The rotating top of an outrunner motor joins its shaft, its steel magnet can and a drone propeller, at up to 4,300 rpm, 7.6 N m and 197 N of upward thrust. Taking the upper face of the top bearing as zero, the 12 mm shaft, 12.03 mm where the bell is pressed on, has a head 18 mm across and 4 mm high whose underside is at 8 mm, and the propeller plate, bored 18 mm to centre on that head, sits at 10 mm with four M4 screws at (±7, ±15.5) mm; the can, 99.4 mm inside and 102 outside, ends at 3 mm and its magnets at 1 mm. Only the bearing's inner ring, 17.1 mm across, may be touched, the windings reach 2.5 mm high between radii of 32 and 44 mm and need cooling air, and 1,600 are made a year.

Bore, can spigot and propeller face must run true to each other, so I turn the bell from 6061-T6, then hollow and vent it on the mill.

A 16.6 mm nose bears on the inner ring alone. The shaft's head sits in an 18.2 mm counterbore, holds the bell down against thrust, and stands 2 mm proud to centre the propeller. The middle, out to 42 mm diameter, is 7 mm thick for the M4 threads. Beyond it a 3 mm web clears the windings by 4.5 mm.

A 99.36 mm spigot centres the can with room for adhesive. Eighteen vents, each 11 × 3 mm above the can, let air out past the windings. They also cut the spigot to about 114 mm of its circumference. With 1.2 mm of height left between the chamfers, torque puts 7.6 / 0.0497 = 153 N on about 137 mm² of bond, or 1.1 MPa.

CAD program (build123d, mm):

```python
"""Motor bell: z runs up from the underside of the motor's base, so the top bearing's upper face, the brief's zero, is at z = 28."""

import math
from collections import namedtuple
from functools import cache
from build123d import *

Drill = namedtuple("Drill", "at along d depth tap tap_depth ream countersink", defaults=(0, 0, 0, 0))
UP = (0, 0, 1)
BASE = (Align.CENTER, Align.CENTER, Align.MIN)
PITCH = {3: 0.5, 4: 0.7, 5: 0.8, 6: 1, 12: 1.75}
CORE = {3: 2.5, 4: 3.3, 5: 4.2}


def tan(degrees):
    return math.tan(math.radians(degrees))


def corners(x, y, about=(0, 0)):
    return [(about[0] + i * x, about[1] + j * y) for i, j in ((1, 1), (-1, 1), (-1, -1), (1, -1))]


def tapped(at, along, size, depth):
    """A tapped hole, drilled three pitches deeper than its thread."""
    return Drill(at, along, CORE[size], depth + 3 * PITCH[size], size, depth)


BEARING, BEARING_ZS = (12, 28, 8), (7, 20)  # two 6001
BASE_TOP = BEARING_ZS[1] + BEARING[2]
CAN_D, CAN_BORE, CAN_Z, MOTOR_H = 102, 99.4, (9, 31), 38
BELL_T, BELL_SPIGOT_Z, BELL_RIM, BELL_BOSS, BELL_VENTS, BELL_VENT = 3, 29.2, 96, 42, 18, (11, 3)
BELL_NOSE = BEARING[0] + 4.6  # bears on the inner ring alone
SHAFT_HEAD = 18
SHAFT_HEAD_Z = (36, 40)
BOND = 0.04
HUB_SCREWS = corners(7, 15.5)
BELL_HOLES = [tapped((x, y, CAN_Z[1]), UP, 4, 8.5) for x, y in HUB_SCREWS]


def outline(points, plane=Plane.XY, radius=0, hollows=(), hollow_radius=0):
    """A closed outline with rounded corners; those listed as hollows take the cutter's radius."""
    with BuildSketch(plane) as sketch:
        with BuildLine():
            Polyline(*points, close=True)
        make_face()
        if radius:
            for corner in points:
                fillet(sketch.vertices().sort_by_distance(corner)[0], hollow_radius if corner in hollows else radius)
    return sketch.sketch


def half_section(points):
    """The section of a round piece, from (radius, z) points."""
    return outline(points, Plane.XZ)


def ring_section(bore, outside, z0, z1):
    return half_section([(bore / 2, z0), (outside / 2, z0), (outside / 2, z1), (bore / 2, z1)])


def drill(holes):
    """Cuts drilled holes, with their points, in the part that is being built. Threads are plain, at the major diameter."""
    for h in holes:
        r, mouth = (h.ream or h.d) / 2, max(h.tap, h.ream, h.d) / 2
        steps = [(mouth, -0.01), (mouth, h.tap_depth), (r, h.tap_depth)] if h.tap else [(r, -0.01)]
        if h.countersink:
            steps = [(h.countersink / 2, -0.01), (h.countersink / 2, 0), (r, h.countersink / 2 - r)]
        plane = Plane(h.at, z_dir=h.along)
        section = outline([(0, -0.01), *steps, (r, h.depth), (0, h.depth + r / tan(59))], Plane(h.at, plane.x_dir, -plane.y_dir))
        revolve(section, Axis(h.at, h.along), mode=Mode.SUBTRACT)


def motor_bell_profile():
    """The turned blank; the mill hollows it and cuts the vents."""
    bore, spigot = BEARING[0] / 2, (CAN_BORE - BOND) / 2
    return [(bore, BASE_TOP), (BELL_NOSE / 2, BASE_TOP), (BELL_NOSE / 2, BELL_SPIGOT_Z), (spigot - 0.3, BELL_SPIGOT_Z), (spigot, BELL_SPIGOT_Z + 0.3), (spigot, CAN_Z[1]), (CAN_D / 2, CAN_Z[1]),
            (CAN_D / 2, MOTOR_H - 1), (CAN_D / 2 - 1, MOTOR_H), (SHAFT_HEAD / 2 + 0.1, MOTOR_H), (SHAFT_HEAD / 2 + 0.1, SHAFT_HEAD_Z[0]), (bore + 0.4, SHAFT_HEAD_Z[0]), (bore, SHAFT_HEAD_Z[0] - 0.4)]


@cache
def make_motor_bell():
    with BuildPart() as bell:
        revolve(half_section(motor_bell_profile()), Axis.Z)
        revolve(ring_section(BELL_BOSS, BELL_RIM, 0, MOTOR_H - BELL_T), Axis.Z, mode=Mode.SUBTRACT)
        revolve(ring_section(BELL_NOSE, BELL_BOSS + 1, 0, CAN_Z[1]), Axis.Z, mode=Mode.SUBTRACT)
        with PolarLocations(CAN_BORE / 2, BELL_VENTS):
            Box(12, BELL_VENT[0], CAN_Z[1] + BELL_VENT[1], align=BASE, mode=Mode.SUBTRACT)
        drill(BELL_HOLES)
    return bell.part


result = make_motor_bell()
```
